An 8 g obstacle sensor plugs into the top of a toy quadcopter, and this part is its foot: it must guide the sensor in, shield its pins, hold it in flight and let go at a pull by hand. In mm from the floor of the aircraft's round well, 25 across, that floor is 1.1 thick and has a keyed opening, 11.0 × 7.0 below a 0.5 lead-in at 45°, running down to −4.8, with a key slot 1.7 wide at the back, and two slots 4.6 wide from x ±6.5 to ±8.45; an 8 × 4 socket below has its top at −0.4, and the sensor's pins end at −4.0. The sensor's neck, 19.8 across, stands at +9.3, has a 2.2 hole through its floor at (0, −6.2) and is held by 1.7 screws at (−5.6, −6.2) and (5.6, 6.2); users push with up to 15 N, knock it sideways and try it backwards, and 200,000 are made each year.

I separate guiding from holding, in one ABS moulding.

**Guiding.** A spigot, 10.8 × 6.8 mm at the well's floor, surrounds the pins and reaches down to −5.6. The pins first touch the socket when the sensor is still 3.6 mm up, and by then the spigot is 2 mm into its opening. It therefore takes side knocks before the pins can. A key on its back prevents reversed fitting. Its mouth, 8.6 × 4.6 mm inside, passes over the socket.

**Holding.** Two hooks go through the slots and catch under the floor. Their barbs stand out by 0.5 mm and slope at 45°, so a pull frees them. Bending a 1.2 mm hook by 0.45 mm over 9.3 mm strains it by about 1 %.

**Seat.** A ring 24.8 mm across rests on the well's floor and takes the push. A 1.1 mm plate at +9.3 carries the neck. Blades of the mould reach through this plate to form the barbs, and the neck hides their openings.

The part in CadQuery (millimetres):

```python
"""Turret collar, the foot of the sensor. The well's floor is at z = 39.2, its axis at x = y = 0, and the back is +y."""

import math
import cadquery as cq

WALL, THIN, DRAFT, SLIGHT = 1.1, 1.0, 1.0, 0.6  # walls of shells and of small pieces; usual and least draft
GATE_PAD_D = 1.6
SHUT = 3
LARGE_CLEAR = 1.9
COLLAR_D = 25
COLLAR_BOTTOM = 39.2
COLLAR_TOP = 49.7
NECK_D = 20
NECK_BOTTOM = 48.5
TURRET_SCREWS = [(-5.6, -6.2), (5.6, 6.2)]
COLLAR_PLAY, HOOK_X, HOOK_W, HOOK_T, HOOK_BARB = 0.2, 8.4, 4, 1.2, 0.5  # two hooks hold the collar in its well
COLLAR_GATE = (0, -6.2)  # the collar is gated on a pad, which stands free in the floor of the neck
PLUG_BODY = (8, 4)
SPIGOT = (11, 7)
SPIGOT_END = 33.6
SPIGOT_KEY = (1.5, 1.6)


def tan(degrees):
    return math.tan(math.radians(degrees))


def section(w, l, r=0.0):
    sketch = cq.Sketch().rect(w, l)
    return sketch.vertices().fillet(r) if r else sketch


def prism(w, l, z0, z1, r=0.0, y=0.0):
    """A block about (0, y), w by l at z0, narrowing by the least draft toward z1."""
    inset = abs(z1 - z0) * tan(SLIGHT)
    tip = section(w - 2 * inset, l - 2 * inset, r - inset if r else 0)
    return (
        cq.Workplane("XY", origin=(0, y, z0))
        .placeSketch(section(w, l, r), tip.moved(cq.Location(cq.Vector(0, 0, z1 - z0))))
        .loft(ruled=True)
    )


def spigot():
    """The turret's spigot with the key on its back, about the turret's axis."""
    top, (wide, high) = NECK_BOTTOM - WALL / 2, SPIGOT_KEY
    back = SPIGOT[1] / 2 + high
    return prism(*SPIGOT, top, SPIGOT_END, r=1).union(prism(wide, back, top, SPIGOT_END, y=back / 2))


def hook_width():
    """The hooks taper toward their barbs."""
    foot, top = COLLAR_BOTTOM - 4, NECK_BOTTOM + 1
    narrow = (HOOK_W - 0.4) / 2
    wide = narrow + (top - foot) * tan(SHUT)
    return (
        cq.Workplane("YZ")
        .polyline([(-narrow, foot), (narrow, foot), (wide, top), (-wide, top)])
        .close()
        .extrude(COLLAR_D / 2, both=True)
    )


def hook_windows():
    """The openings in the collar's top through which the barbs are moulded; the neck covers them."""
    top, foot = NECK_BOTTOM + 0.5, COLLAR_BOTTOM - WALL + 0.05
    face = [
        (HOOK_X - (top - foot) * tan(SLIGHT), top),
        (HOOK_X, foot),
        (HOOK_X + HOOK_BARB, foot - HOOK_BARB),
        (NECK_D / 2, foot - HOOK_BARB),
        (NECK_D / 2, top),
    ]
    high, radius = top - foot + 1, NECK_D / 2 - 0.1
    limit = cq.Solid.makeCone(radius - high * tan(SHUT), radius, high, cq.Vector(0, 0, foot - 1))
    return (
        cq.Workplane("XZ")
        .polyline(face)
        .close()
        .extrude(HOOK_W, both=True)
        .intersect(hook_width())
        .intersect(cq.Workplane(obj=limit))
        .mirror("YZ", union=True)
    )


def plug_room():
    """The inside of the spigot, which passes over the socket."""
    return prism(PLUG_BODY[0] + 0.6, PLUG_BODY[1] + 0.6, SPIGOT_END, NECK_BOTTOM, r=0.3)


r, under, foot = (COLLAR_D - COLLAR_PLAY) / 2, NECK_BOTTOM - WALL, COLLAR_BOTTOM - WALL - HOOK_BARB - 0.2

collar = (
    cq.Workplane("XZ")
    .polyline([
        (r - THIN, COLLAR_BOTTOM),
        (r, COLLAR_BOTTOM),
        (r - 0.11, COLLAR_TOP),
        (r - 1.2, COLLAR_TOP),
        (r - 1.25, NECK_BOTTOM),
        (0, NECK_BOTTOM),
        (0, under),
        (r - 1.14, under),
    ])
    .close()
    .revolve(360, (0, 0, 0), (0, 1, 0))
    .faces(">Z")
    .edges(cq.selectors.RadiusNthSelector(-1))
    .fillet(0.3)
)

# The hooks: their barbs slope at 45 degrees, so that a pull of some newtons frees the turret, which weighs 0.08 N
hooks = (
    cq.Workplane("XZ")
    .polyline([
        (HOOK_X - HOOK_T - 0.1, under + 0.3),
        (HOOK_X + HOOK_BARB, under + 0.3),
        (HOOK_X + HOOK_BARB, foot),
        (HOOK_X - 0.3, foot - 1.3),
        (HOOK_X - HOOK_T + 0.05, foot - 1.3),
    ])
    .close()
    .extrude(HOOK_W, both=True)
    .intersect(hook_width())
    .mirror("YZ", union=True)
)

gate_pad = (
    cq.Workplane("XY", origin=(*COLLAR_GATE, NECK_BOTTOM))
    .circle(GATE_PAD_D / 2)
    .extrude(COLLAR_TOP - NECK_BOTTOM, taper=DRAFT)
)

screw_holes = (
    cq.Workplane("XY", origin=(0, 0, under))
    .pushPoints(TURRET_SCREWS)
    .circle(LARGE_CLEAR / 2)
    .extrude(WALL)
)

result = (
    collar.union(hooks)
    .union(gate_pad)
    .union(spigot())  # it guards the pins, and takes the knocks on the turret
    .cut(plug_room())
    .cut(screw_holes)
    .cut(hook_windows())
)
```
